The drive shaft of a track gets its torque, 25 N m at peak and 60 rpm, from a 06B-1 roller chain (pitch 9.525 mm, roller 6.35 mm, 5.72 mm between the inner plates). The motor's pinion has 11 teeth and the shaft must turn at half its speed.

The shaft is 15 mm with a 5 x 5 x 25 mm key that stands 2 mm out of it. Taking the chain's middle plane as zero, a 19 mm collar on the shaft ends at +7 mm and the washer of the shaft's end screw clamps at -23 mm; the wheel has to fill that space. A cover surrounds the chain at 41 mm from the axis. Some grit will get in. Quantity: 100 a year.

Half the pinion's speed means 22 teeth, on a pitch circle of 66.9 mm. With the chain round it the wheel reaches about 38 mm from the axis, inside the cover's 41 mm.

Grit and a key call for steel. C45 is turned to shape, then the teeth are milled and the keyway broached. The teeth are 5.2 mm wide, which leaves about 0.25 mm to the plates on each side, and their sides are eased toward the tip so the chain finds its way on.

The hub is 30 mm long, from +7 to -23 mm, so collar and end screw clamp it without a spacer. This length also covers the whole key. The torque puts 25 N m / 7.5 mm = 3.3 kN on the key; over its 20 mm straight part and 2 mm height that is 83 MPa. With a hub 26 mm across, 3.2 mm of steel is left over the keyway.

CAD program (build123d, mm):

```python
"""Chain wheel."""

from math import asin, cos, degrees, pi, radians, sin
from build123d import *

B6002 = (15, 32, 9)
SHAFT_D = B6002[0]
MOTOR_SHAFT_D = 12
KEYS = {SHAFT_D: (5, 3, 2.3), MOTOR_SHAFT_D: (4, 2.5, 1.8)}  # DIN 6885, by shaft: width, depth in the shaft and in the hub
CHAIN_PITCH = 9.525
PINION_TEETH = 11
WHEEL_TEETH = 22
TOOTH_W, TOOTH_SEAT_R, TOOTH_H, TOOTH_RELIEF = 5.2, 3.25, 3.2, (1.2, 4.5)  # ISO 606: each side of a tooth is eased toward its tip
CHAIN_HUBS = {PINION_TEETH: (22, MOTOR_SHAFT_D), WHEEL_TEETH: (26, SHAFT_D)}  # outside and shaft
CHAIN_HUB_L = 30
CHAIN_HUB_OUT = 7


def polar(r, angle, centre=(0, 0)):
    return (centre[0] + r * cos(radians(angle)), centre[1] + r * sin(radians(angle)))


def mirrored(upper):
    """A half section that is alike at both ends, from the bottom face up."""
    return [(x, -z) for x, z in upper] + upper[::-1]


HUB_PLAY = 0.02


def keyed_bore(shaft_d):
    width, _, depth = KEYS[shaft_d]
    with BuildSketch() as bore:
        Circle((shaft_d + HUB_PLAY) / 2)
        Rectangle(shaft_d / 2 + depth, width, align=(Align.MIN, Align.CENTER))
    return bore.sketch


def pitch_r(teeth):
    return CHAIN_PITCH / 2 / sin(pi / teeth)


def tooth_outline(teeth):
    """A roller seat lies on +X; each flank is the path of a roller that swings about its neighbour."""
    step, edges = 360 / teeth, []
    flank, chord = CHAIN_PITCH - TOOTH_SEAT_R, 90 + 180 / teeth
    swing = degrees(asin(TOOTH_H / flank))
    for k in range(teeth):
        here, there, way = polar(pitch_r(teeth), k * step), polar(pitch_r(teeth), (k + 1) * step), k * step + chord
        rise = [polar(flank, way + 180 + swing * f, there) for f in (0, 0.5, 1)]
        fall = [polar(flank, way - swing * f, here) for f in (1, 0.5, 0)]
        seat = [polar(TOOTH_SEAT_R, angle, here) for angle in (k * step - chord, k * step + 180, way)]
        edges += [Edge.make_three_point_arc(*seat), Edge.make_three_point_arc(*rise), Edge.make_line(rise[-1], fall[0]), Edge.make_three_point_arc(*fall)]
    return Face(Wire(edges))


def sprocket_side(teeth):
    """One side of the toothed disc as it is turned, from the hub outward: (radius, distance from the teeth's plane)."""
    tip, (ease, depth) = pitch_r(teeth) * cos(pi / teeth) + TOOTH_H, TOOTH_RELIEF
    return [(CHAIN_HUBS[teeth][0] / 2, TOOTH_W / 2), (tip - depth, TOOTH_W / 2), (tip + depth / 4, TOOTH_W / 2 - 1.25 * ease)]


teeth = WHEEL_TEETH

hub, shaft_d = CHAIN_HUBS[teeth]
bore, ends = keyed_bore(shaft_d), (CHAIN_HUB_OUT, CHAIN_HUB_OUT - CHAIN_HUB_L)
with BuildPart() as part:
    with BuildSketch(Plane.XZ):
        Polygon((0, ends[1]), (hub / 2, ends[1]), *mirrored(sprocket_side(teeth)), (hub / 2, ends[0]), (0, ends[0]), align=None)
    revolve(axis=Axis.Z)
    extrude(tooth_outline(teeth), amount=CHAIN_HUB_L, both=True, mode=Mode.INTERSECT)
    extrude(bore, amount=CHAIN_HUB_L, both=True, mode=Mode.SUBTRACT)

result = part.part
```
